The right shoulder of a toy robot is a ball in two halves, parted in a vertical plane. You have the rear half. The ball turns in the torso by hand and carries the arm; a child may pull with 90 N, also outward at the fist, whose middle is 73 mm from the axis on which the ball turns.

Sizes are from the ball's centre, inward being towards the torso. The torso's collar ends 8.5 mm inward and is 42 mm across; the ball should not be wider. From there a 16.25 mm bore runs in to 16.3 mm. It opens into a hollow between 10.4 and 13.0 mm, where 22.8 mm of diameter is free. A rubber ring, 16 mm inside with 2 mm cord, grips between 13.0 and 15.3 mm.

The upper arm leaves downward, tilted 14 degrees outward. Its neck is 14.2 mm across with flats 12.6 mm apart, and its two flanges leave 2.0 mm for a wall between 15.2 and 17.2 mm from the centre.

The front half brings, 3 mm outward, a boss for a 2.3 x 8 screw 7.1 mm below centre and a 2.4 x 3 mm dowel 7.1 mm above.

Both joints can be trapped rather than fastened, since the ball closes round the arm's neck and the torso closes round the ball's stub. The half is moulded in ABS, with the cavity drawing straight off the seam.

The ball is 38.6 mm across with a 1.1 mm wall. Its flats towards the torso and the arm are 1.8 mm thick, because the load passes there. The stub is 16 mm across and reaches 16.7 mm inward, so it passes right through the rubber ring. Its wall is 1.8 mm: with both halves closed, 90 N on 80 mm² is 1.1 MPa. Outward at the fist, the same pull also bends the stub with 90 x 73 = 6570 N·mm, which on a section modulus of 257 mm³ adds 25.6 MPa. Together that is 27 MPa, and ABS yields at about 40 MPa, so the stub holds. A 22 mm flange, 1.95 mm thick, sits in the hollow and holds the arm in.

The opening for the neck copies its flats with 0.05 mm to spare, so the arm cannot twist.

A screw well and a dowel socket meet the front half's boss and dowel. A 1 mm web ties each to the stub's wall, and 0.5 mm coves round the corners where these meet the ball's wall.

The model, in build123d:

```python
"""Right ball rear."""

import functools
import math
from build123d import *

THIN = 1.1  # the ball's wall
DRAFT = 0.7
SMALL_COVE = 0.5
LINE_W, LINE_DEEP = 0.6, 0.2  # panel lines
FRONT, SIDE, TOP = Plane.XZ, Plane.YZ, Plane.XY  # seen from the front, from the left and from above
SCREW = (2.3, 8, 4.4, 1.9)
WELL_WALL, WELL_FLOOR = 1.0, 1.6
DOWEL_D, DOWEL_L = 2.4, 3
SHOULDER_X = 59.5
COLLAR_X = 51
COLLAR_END = 1.9  # the wall behind which the arm's flange bears
STUB_D = 16
STUB_FLANGE_D = 22
GLAND_X = (43.2, 44.2, 46.5)
BALL_D = 38.6
ARM_SPLAY = 14
BALL_LINE = [(-4, 18.3), (-4, -1.5), (18.7, 0.5)]
STUB_WALL = 1.8
BALL_SCREW, BALL_DOWEL = [(3, s * (STUB_D - STUB_WALL) / 2) for s in (-1, 1)]  # a web runs from each to the stub's wall
BALL_FOOT = 17.2
SPOOL_D = 14.2
SPOOL_FLATS = 12.6
SPOOL_WALL = 1.8
cut = functools.partial(add, mode=Mode.SUBTRACT)


def outline(*corners):
    """A flat face through corners (u, v) or (u, v, radius)."""
    with BuildSketch() as sketch:
        with BuildLine():
            Polyline(*[c[:2] for c in corners], close=True)
        make_face()
        for corner in corners:
            if len(corner) > 2:
                fillet(sketch.vertices().sort_by_distance((*corner[:2], 0))[0], corner[2])
    return sketch.face()


def oblong(u0, u1, v0, v1, radius=0):
    return outline(*[(u, v, radius) if radius else (u, v) for u, v in ((u0, v0), (u1, v0), (u1, v1), (u0, v1))])


def grown(face, by):
    """A flat face with its edge moved outward."""
    wire = face.outer_wire()
    if not by:
        return face
    if all(e.geom_type in (GeomType.LINE, GeomType.CIRCLE) for e in wire.edges()):
        return Face(wire.offset_2d(by, kind=Kind.INTERSECTION))
    box = wire.bounding_box()
    fu, fv, c = 1 + 2 * by / box.size.X, 1 + 2 * by / box.size.Y, box.center()
    return Face(wire.transform_geometry(Matrix([[fu, 0, 0, c.X * (1 - fu)], [0, fv, 0, c.Y * (1 - fv)], [0, 0, 1, 0], [0, 0, 0, 1]])))


def slab(plane, face, h0, h1):
    """A face extruded from h0 to h1 along a plane's normal."""
    return Solid.extrude(plane.offset(h0) * face, plane.z_dir * (h1 - h0))


def rib(plane, face, root, tip, draft=DRAFT):
    """A drafted extrusion that has the face's size at its tip and widens towards its root."""
    wide = grown(face, abs(tip - root) * math.tan(math.radians(draft)))
    return Solid.make_loft([plane.offset(root) * wide.outer_wire(), plane.offset(tip) * face.outer_wire()], ruled=True)


def taper(plane, face, root, tip, draft=DRAFT):
    """A drafted extrusion that has the face's size at its root; a negative draft widens it."""
    narrow = grown(face, -abs(tip - root) * math.tan(math.radians(draft)))
    return Solid.make_loft([plane.offset(root) * face.outer_wire(), plane.offset(tip) * narrow.outer_wire()], ruled=True)


def turned(plane, at, profile):
    """A profile of (radius, height) or (radius, height, corner radius), revolved about the plane's normal through at."""
    return plane * Pos(*at) * Solid.revolve(Plane.XZ * outline(*profile), 360, Axis.Z)


def pin(plane, at, d, root, tip, draft=DRAFT, lead=0.0):
    """A drafted pin, or the hole that it leaves: d at its tip, which has a chamfer of lead."""
    wide, way = d / 2 + abs(tip - root) * math.tan(math.radians(draft)), math.copysign(lead, tip - root)
    return turned(plane, at, [(0, root), (wide, root), *([(d / 2, tip - way), (d / 2 - lead, tip)] if lead else [(d / 2, tip)]), (0, tip)])


def bore(plane, at, d, mouth, floor, lead=0.3, draft=0.0):
    """A hole with a lead-in chamfer at its mouth."""
    way, wide = math.copysign(lead, floor - mouth), d / 2 + abs(floor - mouth) * math.tan(math.radians(draft))
    return turned(plane, at, [(0, mouth - way), (wide + lead, mouth - way), (wide + lead, mouth), (wide, mouth + way), (d / 2, floor), (0, floor)])


def beyond(plane, h, way=1):
    """All that lies past the height h."""
    return slab(plane, oblong(-400, 400, -400, 400), h, h + 400 * way)


def stroke(points, width=LINE_W, radius=0):
    """A flat face along a line through points, whose corners are rounded by radius."""
    with BuildSketch() as sketch:
        with BuildLine() as line:
            FilletPolyline(*points, radius=radius) if radius else Polyline(*points)
            offset(amount=width / 2, side=Side.BOTH)
        make_face()
    return sketch.face()


def inside_corners(part):
    """The edges at which two faces of a part meet in a sharp hollow corner."""
    faces, corners = {}, []
    for face in part.faces():
        for edge in face.edges():
            faces.setdefault(edge, []).append(face)
    for edge, both in faces.items():
        first, second = (face.normal_at(edge @ 0.5) for face in (both[0], both[-1]))
        if first.get_angle(second) > 40 and first.cross(second).dot(edge % 0.5) < 0:
            corners.append(edge)
    return ShapeList(corners)


def boss(plane, at, root, tip, screw=SCREW):
    return pin(plane, at, 2 * screw[0] + 0.2, root, tip, 0.6)


def pilot(plane, at, tip, floor, screw=SCREW):
    """The cored hole in which a screw forms its thread."""
    return bore(plane, at, 0.8 * screw[0] - 0.02 * abs(floor - tip), tip, floor, draft=0.55)


def well(plane, at, mouth, foot, screw=SCREW, wall=WELL_WALL):
    """The tube that sinks a screw's head, down to the boss that it stands on."""
    return pin(plane, at, screw[2] + 0.6 + 2 * wall, mouth, foot, 0.6)


def well_hole(plane, at, mouth, foot, screw=SCREW):
    way = math.copysign(1, foot - mouth)
    r, floor = screw[2] / 2 + 0.3, foot - way * WELL_FLOOR
    return turned(plane, at, [(0, mouth), (r + abs(floor - mouth) * math.tan(math.radians(0.6)), mouth), (r, floor), (screw[0] / 2 + 0.15, floor), (screw[0] / 2 + 0.15, foot + way * 0.01), (0, foot + way * 0.01)])


def disc(d, at=(0, 0)):
    return Face(Wire.make_circle(d / 2, Plane((*at, 0))))


def fasten(plane, spots, root, skin, wells, joint=0, screw=SCREW, deep=None):
    """Gives the half shell that is being built its screw wells, or the bosses that meet them. root lies outside its wall."""
    if wells:
        add([well(plane, at, root, joint, screw) & skin for at in spots])
        cut([well_hole(plane, at, root, joint, screw) for at in spots])
    else:
        add([boss(plane, at, root, joint, screw) & skin for at in spots])
        cut([pilot(plane, at, joint, joint + math.copysign(deep or screw[1] - 0.4, root - joint), screw) for at in spots])


def dowel(plane, at, root, skin, socket, fit=0.1, joint=0):
    """Gives it a post up to the seam, with a dowel or with the socket for one."""
    way = math.copysign(1, root - joint)
    add(pin(plane, at, DOWEL_D + 2, root, joint, 0.6) & skin)
    if socket:
        cut(bore(plane, at, DOWEL_D + fit, joint, joint + way * (DOWEL_L + 0.4)))
    else:
        add(pin(plane, at, DOWEL_D, joint + way, joint - way * DOWEL_L, 0, 0.3))


SPLAYED = Rot(0, -ARM_SPLAY, 0)


def ball_body(side, wall=0.0):
    """Half a ball, flat against the collar and on the upper arm; a room reaches past the seam."""
    ball = Solid.make_sphere(BALL_D / 2 - wall, Plane((0, 0, 0), x_dir=(-1, 0, 0), z_dir=(0, -side, 0)), -5 if wall else 0)
    start = -3 * side * bool(wall)
    return ball & taper(FRONT, oblong(COLLAR_X - SHOULDER_X + 0.2 + wall * STUB_WALL / THIN, 30, -30, 30), start, 25 * side) & SPLAYED * taper(FRONT, oblong(-40, 40, wall * SPOOL_WALL / THIN - BALL_FOOT, 40), start, 25 * side)


def spool_neck(grow=0.0):
    """Its flats keep the upper arm from turning."""
    return (disc(SPOOL_D + 2 * grow) & oblong(-SPOOL_FLATS / 2 - grow, SPOOL_FLATS / 2 + grow, -10, 10)).face()


@functools.cache
def ball_half(side):
    half, skin = beyond(FRONT, 0, side), ball_body(side, THIN / 2)
    end, inner, outer, wall = (x - SHOULDER_X for x in (GLAND_X[0] - 0.4, GLAND_X[2] + 0.35, COLLAR_X - COLLAR_END - 0.3, COLLAR_X + 0.2 + STUB_WALL))
    with BuildPart() as ball:
        add(ball_body(side), clean=False)
        add(pin(SIDE, (0, 0), STUB_D, outer + 3.5, end, 0, 0.4) & half)
        add(slab(SIDE, disc(STUB_FLANGE_D), inner - 1, outer + 1) & taper(FRONT, oblong(inner, outer, -20, 20), 0, 12 * side))
        cut([ball_body(side, THIN), SPLAYED * slab(TOP, spool_neck(0.05), -BALL_FOOT - 2, 3 - BALL_FOOT)])
        add([rib(FRONT, oblong(COLLAR_X - SHOULDER_X, x, z - 0.5, z + 0.5), 20 * side, 0, 0.55) & skin for x, z in (BALL_SCREW, BALL_DOWEL)])
        fasten(FRONT, [BALL_SCREW], 22 * side, skin, side < 0, deep=14)
        dowel(FRONT, BALL_DOWEL, 22 * side, skin, side < 0)
        fillet(inside_corners(ball.part).filter_by(GeomType.BSPLINE).filter_by_position(Axis.X, wall - 0.3, BALL_D / 2), SMALL_COVE)
        cut(slab(SIDE, disc(STUB_D - 2 * STUB_WALL), end - 1, wall + 1))
        cut(slab(FRONT, stroke(BALL_LINE, radius=2.5), side * 3, side * 25) - Solid.make_sphere(BALL_D / 2 - LINE_DEEP, Plane((0, 0, 0), x_dir=(0, 1 * side, 0), z_dir=(1, 0, -1))))
    return ball.part


part = ball_half(-1)

with BuildPart() as image:
    add(part.mirror(Plane.YZ), clean=False)

result = image.part
```
